We need a small push-button pin that keeps a sliding jaw from running off the end of a steel bar. Press it with a fingertip and the jaw passes over; let go and it springs back.

It lives in a blind bore, 3.9 mm across and 13 mm deep from the bar's top edge. After the pin goes in, the mouth is closed to 2.9 mm, and the underside of that lip lies 1.7 mm below the edge. A spring stands on the bore's floor: 3.4 outside, 2.5 inside, 11 mm free, 4.5 mm solid, 2 N/mm.

At rest the pin should stand 2 to 2.5 mm above the edge, with a straight side for the jaw to meet. Pressed, it must go fully below the edge, with the spring never solid. It takes only the bump of a jaw slid by hand, never the tool's pull. Oil, damp and grit are normal. Volume: 40,000 a year.

A headed pin suits this: three plain diameters, none needing a close fit. It is cold headed from 23MnB4 wire, with the tail extruded and the shoulder upset, then hardened to 38 HRC, tumbled and zinc plated against damp.

The nose is 2.6 mm across, loose in the 2.9 mm mouth so that grit doesn't jam it. It stands 2.3 mm proud. The top 0.8 mm is domed for the fingertip, which leaves 1.5 mm of straight side to stop the jaw.

The shoulder, 3.6 mm across and 2 mm high, catches under the lip by 0.35 mm all round and presses on the spring. Below it a 2 mm tail guides the coils. The tail is 6.5 mm long, so it reaches the bore's floor after 2.8 mm of travel. The pin is then 0.5 mm below the edge, and the spring is still 2 mm longer than solid. Pressing it flush takes about 8 N.

CAD program (CadQuery, mm):

```python
"""Stop pin."""

import math

import cadquery as cq

DENT_DEPTH = 0.6
LIP_H = 1.1
BORE_DEPTH = 13
PIN_D, PIN_PROUD, PIN_DOME = 2.6, 2.3, 0.8
SHOULDER_D, SHOULDER_H = 3.6, 2
TAIL_D = 2  # guides the spring and bottoms in the bore
SHOULDER_DEPTH = DENT_DEPTH + LIP_H
SPRING_L = BORE_DEPTH - SHOULDER_DEPTH - SHOULDER_H
PIN_TRAVEL = PIN_PROUD + 0.5  # it bottoms below flush
TAIL_L = SPRING_L - PIN_TRAVEL


def stop_pin_section():
    """Half section; z runs from the top of the shoulder."""
    top, bottom = SHOULDER_DEPTH + PIN_PROUD, -SHOULDER_H - TAIL_L
    dome_r = ((PIN_D / 2) ** 2 + PIN_DOME**2) / (2 * PIN_DOME)
    mid_angle = math.asin(PIN_D / 2 / dome_r) / 2
    dome_mid = (dome_r * math.sin(mid_angle), top - dome_r * (1 - math.cos(mid_angle)))
    return (
        cq.Workplane("XZ")
        .moveTo(0, bottom)
        .lineTo(TAIL_D / 2, bottom)
        .lineTo(TAIL_D / 2, -SHOULDER_H)
        .lineTo(SHOULDER_D / 2, -SHOULDER_H)
        .lineTo(SHOULDER_D / 2, 0)
        .lineTo(PIN_D / 2, 0)
        .lineTo(PIN_D / 2, top - PIN_DOME)
        .threePointArc(dome_mid, (0, top))
        .close()
    )


result = stop_pin_section().revolve(360, (0, 0, 0), (0, 1, 0))
```
